Job: take the motor's motion down by 5.2 to 1 in a servo gearbox, 10,000 a year. Heights are from the servo's base, radii from this wheel's own axis, in mm.

The motor pinion has 10 teeth, module 0.3, shift +0.4, lies 9.3 away and is toothed from z23.1 to z25.1. It turns at 16,500 rpm and pushes with 7 N at stall, 7.5 N on a full pack.

The wheel is pressed onto a steel pinion of 13 teeth, module 0.3, shift +0.5. That pinion's lower teeth are turned down to ø4.2 up to a shoulder at z26.1, and it takes 0.06 N m.

Room: the floor is at z23.7; a bridge crosses at z25.3, from 6.3 out; another wheel turns above z26.5; a ø6 shaft stands 11.2 away. Greased, dry. Our finest hob is module 0.3.

A tooth load of 7.5 N is light, so free-cutting brass does, with no heat treatment. The blank is turned, its hole broached and its teeth hobbed.

The ratio asks for 52 teeth. A shift of −0.4 matches the pinion's +0.4 and keeps the 9.3 mm centres. It also brings the tips to ø15.96, which clears the neighbouring shaft by about 0.2 mm.

The rim is 1 mm thick, from z 24 to 25, which leaves 0.3 to the floor and to the bridge. That is short for a press fit, so a ø6.5 hub inside the bridge's reach rises to the pinion's shoulder at z 26.1 and gives 2.1 mm of grip.

The hole is toothed like the pinion and 0.04 smaller across the tips, so teeth carry the torque and not friction alone. Its mouth is chamfered to start the pinion straight.

The part in FreeCAD (millimetres):

```python
"""First wheel."""

import math
import FreeCAD as App
import Part
from FreeCAD import Vector

WHEEL_1 = (0.3, 52, -0.4)
PINION_1 = (0.3, 13, 0.5)
PRESSURE_ANGLE, BACKLASH = 20, 0.015  # backlash off each gear's teeth


def tip_d(gear):
    module, teeth, shift = gear
    return module * (teeth + 2 + 2 * shift)


def root_d(gear):
    return tip_d(gear) - 4.5 * gear[0]


Z_WHEEL_1 = (24, 25)
Z_HUB_1 = 26.1
HUB_D, GEAR_EDGE, BORE_EDGE = 6.5, 0.15, 0.1
STUB_1 = (4.2, 3.7)
STUB_GRIP = 0.04


def polar(r, angle, z):
    return Vector(r * math.cos(angle), r * math.sin(angle), z)


def gear_outline(gear, z):
    """Involute spur teeth, the first on +X."""
    module, teeth, shift = gear
    alpha = math.radians(PRESSURE_ANGLE)
    pitch_r, tip_r = module * teeth / 2, tip_d(gear) / 2
    base_r, root_r = pitch_r * math.cos(alpha), root_d(gear) / 2
    thickness = module * (math.pi / 2 + 2 * shift * math.tan(alpha)) - BACKLASH

    def half_angle(r):
        roll = math.acos(min(base_r / r, 1))
        return thickness / (2 * pitch_r) + math.tan(alpha) - alpha - math.tan(roll) + roll

    start_r = max(root_r, base_r)
    radii = (start_r, (start_r + tip_r) / 2, tip_r)
    step = 2 * math.pi / teeth
    root_a, tip_a = half_angle(root_r), half_angle(tip_r)
    edges = []
    for k in range(teeth):
        at = step * k
        rising = [polar(r, at - half_angle(r), z) for r in radii]
        falling = [polar(r, at + half_angle(r), z) for r in reversed(radii)]
        if start_r > root_r:
            edges.append(Part.LineSegment(polar(root_r, at - root_a, z), rising[0]).toShape())
        edges.append(Part.Arc(*rising).toShape())
        edges.append(Part.Arc(*[polar(tip_r, at + a, z) for a in (-tip_a, 0, tip_a)]).toShape())
        edges.append(Part.Arc(*falling).toShape())
        if start_r > root_r:
            edges.append(Part.LineSegment(falling[-1], polar(root_r, at + root_a, z)).toShape())
        edges.append(Part.Arc(*[polar(root_r, at + a, z) for a in (root_a, step / 2, step - root_a)]).toShape())
    return Part.Face(Part.Wire(edges))


def toothed_hole(pinion, stub, z, height):
    """The hole in a wheel that takes the turned-down teeth of its pinion."""
    base = Vector(0, 0, z)
    teeth = gear_outline(pinion, z).extrude(Vector(0, 0, height))
    turned = Part.makeCylinder((stub[0] - STUB_GRIP) / 2, height, base)
    # seam in a gap between the teeth
    turned = turned.rotated(Vector(0, 0, 0), Vector(0, 0, 1), 180)
    core = Part.makeCylinder(stub[1] / 2, height, base)
    return teeth.common(turned).fuse(core)


gear = WHEEL_1
span = Z_WHEEL_1
z_hub = Z_HUB_1
on_pinion = PINION_1
stub = STUB_1

mouth_r = stub[0] / 2 + BORE_EDGE / 2

wheel = gear_outline(gear, span[0]).extrude(Vector(0, 0, span[1] - span[0]))

hub = Part.makeCylinder(HUB_D / 2, z_hub - span[1], Vector(0, 0, span[1]))
hub = hub.makeChamfer(GEAR_EDGE, [e for e in hub.Edges if e.CenterOfMass.z > z_hub - 0.001])
wheel = wheel.fuse(hub)

mouth = Part.makeCone(0, mouth_r, mouth_r, Vector(0, 0, z_hub - mouth_r))
wheel = wheel.cut(mouth)
wheel = wheel.cut(toothed_hole(on_pinion, stub, span[0], z_hub - span[0]))

result = wheel
Part.show(result)
```
